- Closes the memory-card port on top of an underwater drone. Crews take it off by hand after each dive.
- The port, measured up from the top of its 28 mm flange: a sealing land 23.9 mm across from 0 to 3.1 mm, with an O-ring of 1.5 mm cord centred at 1.6 mm; an M22 × 1 outside thread from 5.2 to 9.7 mm.
- A rubber plug in the port stands up to 11.2 mm and should be held down.
- The hull steps up all round the port, 16 mm from its axis at the nearest.
- Sea water at 1.0 MPa, salt, sun.
- One for each drone, 3,000 a year.

Everything the cap does lies round one axis, so it is turned from 6061-T6 bar and anodised.

The inside follows the port: a 24 mm sealing bore, then the M22 × 1 thread. A small cone at the mouth, 0.4 mm wide, leads the O-ring in. The ceiling lies 11.0 mm above the flange, so it presses the rubber plug by 0.2 mm.

The top is 1.5 mm thick. At 1.0 MPa over an 11 mm radius it sees 0.75 × (11/1.5)² = 40 MPa, well under the alloy's 276 MPa. The outside is 28 mm across, flush with the port's flange and clear of the hull's step. That leaves a 2 mm wall round the seal. The outside is smooth, so whether wet hands can turn it is to be tested.

The model, in build123d:

```python
"""Card cap. Z points up from the underside of the port's flange; the flange's top, where the cap's mouth rests, is at Z = 2.5."""

import math
from build123d import *

def outline(points):
    """A closed wire through (u, v); a third number is the radius of the arc that ends there, positive if it turns left."""
    edges = []
    for a, b in zip(points, [*points[1:], points[0]]):
        p, q = Vector(*a[:2]), Vector(*b[:2])
        if len(b) == 3:
            sag = abs(b[2]) - math.sqrt(max(b[2] ** 2 - (q - p).length ** 2 / 4, 0))
            edges.append(Edge.make_three_point_arc(p, (p + q) / 2 + (q - p).normalized().cross(Vector(0, 0, 1)) * math.copysign(sag, b[2]), q))
        else:
            edges.append(Edge.make_line(p, q))
    return Wire(edges)


def turned(points):
    """The solid that a profile of (radius, z) sweeps about Z."""
    return Solid.revolve(Plane.XZ * Face(outline(points)), 360, Axis.Z)


CAP_D = 28
CAP_TOP = 15
CAP_THREAD = 22
CAP_SEAL_D = 24
CAP_INSIDE = [(CAP_SEAL_D / 2 + 0.4, 2.5), (CAP_SEAL_D / 2, 3.2), (CAP_SEAL_D / 2, 6.2), (CAP_THREAD / 2, 7.2), (CAP_THREAD / 2, CAP_TOP - 1.5)]

with BuildPart() as cap:
    add(turned([(0, CAP_TOP), (CAP_D / 2 - 0.6, CAP_TOP), (CAP_D / 2, CAP_TOP - 0.6), (CAP_D / 2, 2.5), *CAP_INSIDE, (0, CAP_TOP - 1.5)]))

result = cap.part
```
